One phase of a switchboard's main supply crosses each 800 mm wide cell on this bar, which carries 630 A and, in a short circuit, a sideways force of 1,250 N, taken at its middle. Measured from the cell's middle, it rests on two holders, each with M12 bolts at 337 and 377 mm that also clamp the 50 mm wide links to the next cells, and a branch bar is bolted underneath with one M10 at 31 mm to the left; bolt centres must lie 20 and 60 mm from the bar's ends. It is cooled by still indoor air, cost matters, and 300 are needed a year.

The bolt pattern fixes the length at 794 mm, and the links suggest a width of 50 mm. That leaves thickness and material. In aluminium 6101-T6, a conductor alloy that keeps its strength, 5 mm gives 250 mm² and 2.5 A/mm². Copper would carry more, but the same bar would weigh over three times as much and cost accordingly.

Current density doesn't settle the heat, though. Hot, the bar has about 0.16 mΩ per metre, so 630 A makes some 60 W per metre. Lying flat and bare, it sheds less than 50 W per metre at 50 K above a room at 40 °C, and would settle near 65 K; bare bolted joints are allowed 60 K at most. So a plain bar would run too hot. This one gets a coat of matt paint, which radiates far better. The last 80 mm at each end and 30 mm to either side of the branch hole stay bare for the joints. At 50 K the painted 574 mm shed about 83 W per metre, 40 by convection and 43 by radiation, and the bare 220 mm about 45 W per metre. That averages 72 W per metre, more than the bar makes, so it settles near 45 K.

Lying flat, the bar meets the fault force on its stiff edge. Between supports 714 mm apart, 1,250 N at the middle makes 223 N·m. On the 2,060 mm³ that remain across the branch hole, that is 108 MPa, below the alloy's yield.

So the piece is plain extruded flat with rounded edges, sawn to length and drilled: four 13.5 mm holes for the M12 bolts and one of 11 mm for the branch. It needs no bends and no tool of its own, only the paint between its joints.

The part in OpenSCAD (millimetres):

```openscad
// Middle busbar. Matt paint, but bare for 80 at each end and 30 to either side of the branch hole.

$fn = 96;

CLEAR_10 = 11;
CLEAR_12 = 13.5;
SWITCH_X = -31;
POLE_PITCH = 200;
POLE_X = [for (k = [-1, 0, 1]) SWITCH_X + k * POLE_PITCH];
BAR_W = 50;
BAR_T = 5;
BAR_EDGE = 1;
BUSBAR_INSULATOR_X = 357;
BAR_END_HOLES = [20, 60];  // bar end 50, for the links to the next cells
BUSBAR_X = BUSBAR_INSULATOR_X + (BAR_END_HOLES[0] + BAR_END_HOLES[1]) / 2;

phase = 1;
eps = 0.1;

module bar_section() {
    offset(r = BAR_EDGE)
        square([BAR_W - 2 * BAR_EDGE, BAR_T - 2 * BAR_EDGE], center = true);
}

module hole(x, d) {
    translate([x, 0, -eps])
        cylinder(d = d, h = BAR_T + 2 * eps);
}

difference() {
    translate([-BUSBAR_X, 0, BAR_T / 2])
        rotate([90, 0, 90])
            linear_extrude(2 * BUSBAR_X)
                bar_section();

    for (inset = BAR_END_HOLES, side = [-1, 1])
        hole(side * (BUSBAR_X - inset), CLEAR_12);

    hole(POLE_X[phase], CLEAR_10);
}
```
